Please design the stem that carries a spray nozzle below each rotor of a drone.

Heights are below the arm's axis.

- Top: a silicone sleeve, 9.6 mm bore and 18 outside, ends at 63 mm. A hose clip 5 mm wide closes it on the stem. The fitting above reaches down to 41 mm inside the sleeve, and some free length must remain between the two so that the sleeve can bend.
- Bottom: a bought nozzle body with an M12 x 1.25 socket thread. Its rim stops on the stem at 114 mm. At the bottom of the socket, 135.6 mm, lies a flat seal, 11.4 x 5 mm and 2 thick, to be squeezed to 1.6.
- About 0.9 L/min flows through at up to 3.5 bar.
- The nozzle hits the crop at times.
- Pesticides and daily rinsing; no corrosion, no swelling.

Four per craft, 4,000 a year.

Every feature is round on one axis, and acetal cuts cleanly and doesn't swell in water, so the stem is turned from 15 mm bar with the outside left as it comes.

The upper spigot is 10 mm across and 12 long, with an 11.2 mm barb past the clip's place. It ends at 51 mm, which leaves 10 mm of free sleeve to bend when the nozzle strikes something.

Between sleeve and nozzle the body keeps its full 15 mm. Its lower end is the shoulder on which the nozzle's rim stops. The stem goes on for 20 mm below that, to 134 mm, so the seal is squeezed to exactly 1.6 mm however hard someone tightens the nozzle. A relief 10 mm across and 2.5 long lets the thread run out before the shoulder.

The 5 mm bore matches the seal's. At 0.9 L/min the liquid moves at under 1 m/s, with next to no pressure loss.

The part in FreeCAD (millimetres):

```python
"""Rod."""

import FreeCAD as App
import Part
from FreeCAD import Vector

ROD_D = 15
ROD_TOP = -63
ROD_END = -114
ROD_BORE = 5
ROD_THREAD = 12
ROD_THREAD_L = 20
SPIGOT_D, SPIGOT_L, SPIGOT_BARB_D, BARB_L = 10, 12, 11.2, 4


def turned(points):
    """A solid of revolution about z from (radius, height) corners."""
    corners = [Vector(r, 0, z) for r, z in points]
    face = Part.Face(Part.makePolygon(corners + corners[:1]))
    return face.revolve(Vector(0, 0, 0), Vector(0, 0, 1), 360)


def spigot(shoulder, way):
    """The outline of a barbed spigot from its shoulder to its tip."""
    barb = shoulder + way * (SPIGOT_L - BARB_L)
    return [(SPIGOT_D / 2, shoulder), (SPIGOT_D / 2, barb), (SPIGOT_BARB_D / 2, barb), (SPIGOT_D / 2 - 0.5, shoulder + way * SPIGOT_L)]


ROD_RELIEF, ROD_RELIEF_D = 2.5, 10

tip, thread = ROD_END - ROD_THREAD_L, ROD_THREAD / 2
rod = turned([(ROD_BORE / 2, ROD_TOP + SPIGOT_L), *spigot(ROD_TOP, 1)[::-1], (ROD_D / 2, ROD_TOP), (ROD_D / 2, ROD_END),
              (ROD_RELIEF_D / 2, ROD_END), (ROD_RELIEF_D / 2, ROD_END - ROD_RELIEF), (thread, ROD_END - ROD_RELIEF), (thread, tip + 1), (thread - 1, tip), (ROD_BORE / 2, tip)])

result = rod
Part.show(result)
```
